A chromed square cover hides the tile hole round a faucet's valve. Distances are from the tile face on the valve's axis.
- Hole: up to 55 mm across. A foam ring, 57 mm inside, 63 mm outside and 3 mm thick, is to seal round it.
- Sleeve: 40 mm across, passing through the cover. Its end stands 22 to 42 mm out, depending on the wall. At the further setting a 44 mm nut on it narrows to 40 mm at 5 mm from the tiles.
- Held on the sleeve by an O-ring 40 x 2, without visible fixings; pulled off by hand for service.
- Four rubber pads, 5 mm across and 6.2 mm long, on a 60 mm square, touch the tiles.
- The spout's side is 57.5 mm left of the axis; the cover must not stand out beyond the sleeve.
- Bathroom splashes and cleaners. 8,000 a year.

The visible face needs a polished, plated skin over a hollow back, which a zinc die casting gives cheaply at this volume. It is 77 mm square and 19 mm thick, with walls of 2 to 2.5 mm, and parts at the wall face, where the line is hidden.

A collar inside is bored to 40.4 mm for the sleeve. Its 43.5 mm groove leaves 1.75 mm for the 2 mm cord. That 12.5 % squeeze holds the cover yet lets a hand pull it off. The collar begins 5 mm from the tiles, so it just clears the nut at the further setting.

A circular rib carries the foam ring 2.1 mm off the tiles and squeezes it by 30 %. Bosses in the corners hold the pads, which stand 0.2 mm proud so that they, and not the metal edge, meet the tiles.

CAD program (OpenSCAD, mm):

```openscad
// Escutcheon.

$fn = 96;
RING_FN = 240; // for the large diameters
ARC_STEPS = 12; // per fillet
eps = 0.01;

SKIN_DRAFT = 0.5; // on the polished faces of the die castings
CORE_DRAFT = 1.5;
EDGE_R = 0.5;
ROOT_R = 0.6;
SHELL = 2.5; // wall of the die castings
FOAM_W = 3;
GROOVE_W = 2.5;
ROSE_W = 77;
ROSE_T = 19;
ROSE_HOLE = 40.4;
// O-ring 40 x 2, fitted wet and without grease
COLLAR_D = 47.5;
COLLAR_BACK = 5;
GRIP_AT = 7.7;
GRIP_GROOVE_D = 43.5;
RING_BORE = 57;
RING_SEAT = 2.1;
PAD_PITCH = 60;
PAD_D = 5;
PAD_L = 6.2;
PAD_PROUD = 0.2;

back = ROSE_T - SHELL;

// A square block that narrows upwards, with its top edges rounded by edge_r.
// below continues the drafted sides under z = 0.
module drafted_square(width, corner_r, height, draft, edge_r, below = 0) {
    at = width / 2 - corner_r;
    arc_x = corner_r - (height - edge_r) * tan(draft) - edge_r / cos(draft);
    hull()
        for (x = [-at, at], y = [-at, at])
            translate([x, y, 0])
                rotate_extrude()
                    polygon(concat(
                        [[0, -below], [corner_r + below * tan(draft), -below]],
                        [for (i = [0 : ARC_STEPS])
                            let (a = draft + (90 - draft) * i / ARC_STEPS)
                            [arc_x + edge_r * cos(a), height - edge_r * (1 - sin(a))]],
                        [[0, height]]
                    ));
}

// A round pin of the given radius at z = 0, narrowing upwards.
module drafted_pin(radius, length, draft) {
    cylinder(r1 = radius, r2 = radius - length * tan(draft), h = length);
}

// Profile of a drafted wall from its free end to its filleted root at z = back,
// where it has the given radius; side is 1 for an outer face, -1 for an inner one.
function flank(radius, end, draft, side = 1) =
    let (arc_x = radius + side * ROOT_R * (1 / cos(draft) - tan(draft)))
    concat(
        [[radius - side * (back - end) * tan(draft), end]],
        [for (i = [0 : ARC_STEPS])
            let (a = draft + (90 - draft) * i / ARC_STEPS)
            [arc_x - side * ROOT_R * cos(a), back - ROOT_R * (1 - sin(a))]],
        [[arc_x, back + eps]]
    );

function reversed(points) = [for (i = [len(points) - 1 : -1 : 0]) points[i]];

// A round boss that stands on the inside of the face.
module rooted_pin(radius, end, draft) {
    rotate_extrude()
        polygon(concat([[0, end]], flank(radius, end, draft), [[0, back + eps]]));
}

module at_pads() {
    for (x = [-1, 1], y = [-1, 1])
        translate([x * PAD_PITCH / 2, y * PAD_PITCH / 2, 0])
            children();
}

module rib() {
    rotate_extrude($fn = RING_FN)
        polygon(concat(
            flank(RING_BORE / 2 + FOAM_W, RING_SEAT, 1),
            reversed(flank(RING_BORE / 2, RING_SEAT, 1, -1))
        ));
}

module escutcheon_casting() {
    difference() {
        union() {
            difference() {
                drafted_square(ROSE_W, 0.9, ROSE_T, 1.5 * SKIN_DRAFT, EDGE_R);
                // hollow at the back
                drafted_square(ROSE_W - 2 * SHELL + 1, 2, back, CORE_DRAFT, ROOT_R, below = eps);
            }
            // collar
            rooted_pin(COLLAR_D / 2, COLLAR_BACK, CORE_DRAFT, $fn = RING_FN);
            // the rib that carries the foam ring
            rib();
            // pads
            at_pads() rooted_pin(PAD_D / 2 + 2, 1, CORE_DRAFT);
        }
        at_pads() {
            drafted_pin((PAD_D - 0.4) / 2, PAD_L - PAD_PROUD, CORE_DRAFT);
            drafted_pin(3.2 / 2, back - 3, CORE_DRAFT);
        }
    }
}

module bore() {
    translate([0, 0, -eps])
        cylinder(d = ROSE_HOLE, h = ROSE_T + 2 * eps, $fn = RING_FN);
}

module groove() {
    translate([0, 0, GRIP_AT - GROOVE_W / 2])
        cylinder(d = GRIP_GROOVE_D, h = GROOVE_W, $fn = RING_FN);
}

difference() {
    escutcheon_casting();
    bore();
    groove();
}
```
